A tendon's sheath has to end firmly inside a finger segment while the tendon runs on to the next joint. This small part is that end stop.

The segment's frame is an aluminium block, as short as 5.9 mm along the sheath. A slot 1.6 mm wide, open to the block's face, lets sheath and tendon through; their line lies 2.0 mm under that face. You may have the frame bored from the face for your part, up to 4.5 across and 4 deep, centred on the slot. Nothing may stand above the face, as a cover lies there.

The sheath is a steel coil of 1.5 mm and presses along its axis with up to 223 N. The tendon is 0.7 mm and slides in the sheath's acetal liner, which runs on past the coil's end and through the stop. The stop stays in for life. Yearly need: 1,440.

An open slot is easy to mill but gives the sheath nothing to push on. I close it with a barrel set in from the face, 3.5 in diameter and 3.5 long. It is wider than the 1.6 slot, so the bore's walls on either side take the thrust and the adhesive only keeps the barrel in.

A cross hole lies 2.0 under the outer face: 1.6 wide and 2.3 deep for the sheath, then 1.05 for the tendon in its liner. The coil bears on the step between them, 0.9 mm², at 223 / 0.9 = 250 MPa. That rules out soft alloys, and 7075 carries it. The 1.2 mm of metal behind the step sees about 40 MPa in shear.

It is turned from bar and cross-drilled. A small chamfer at the inner end leads it into its bore.

CAD program (CadQuery, mm):

```python
"""Sheath stop. A barrel whose outer face is at z = 0; the sheath enters along x."""

import cadquery as cq

FRAME_R = 5.5
LEAD = 0.3
TENDON_HOLE = 1.05
SHEATH_SEAT = 1.6
SEAT_Y = 3.5
BARREL_D = 3.5
BARREL_L = 3.5
BARREL_DEPTH = 2.3


def sheath_stop(body, plane, at, seat):
    """A seat for a sheath's coil, and the way of its tendon beyond."""
    # The sheath's liner runs on through that way as its bush; it isn't drawn
    return body.copyWorkplane(cq.Workplane(plane, origin=at)).cboreHole(
        TENDON_HOLE, SHEATH_SEAT, seat
    )


barrel = (
    cq.Workplane("XY")
    .circle(BARREL_D / 2)
    .extrude(-BARREL_L)
    .faces("<Z")
    .edges()
    .chamfer(LEAD / 2)
)
barrel = sheath_stop(barrel, "ZY", (-BARREL_D / 2, 0, SEAT_Y - FRAME_R), BARREL_DEPTH)

result = barrel
```
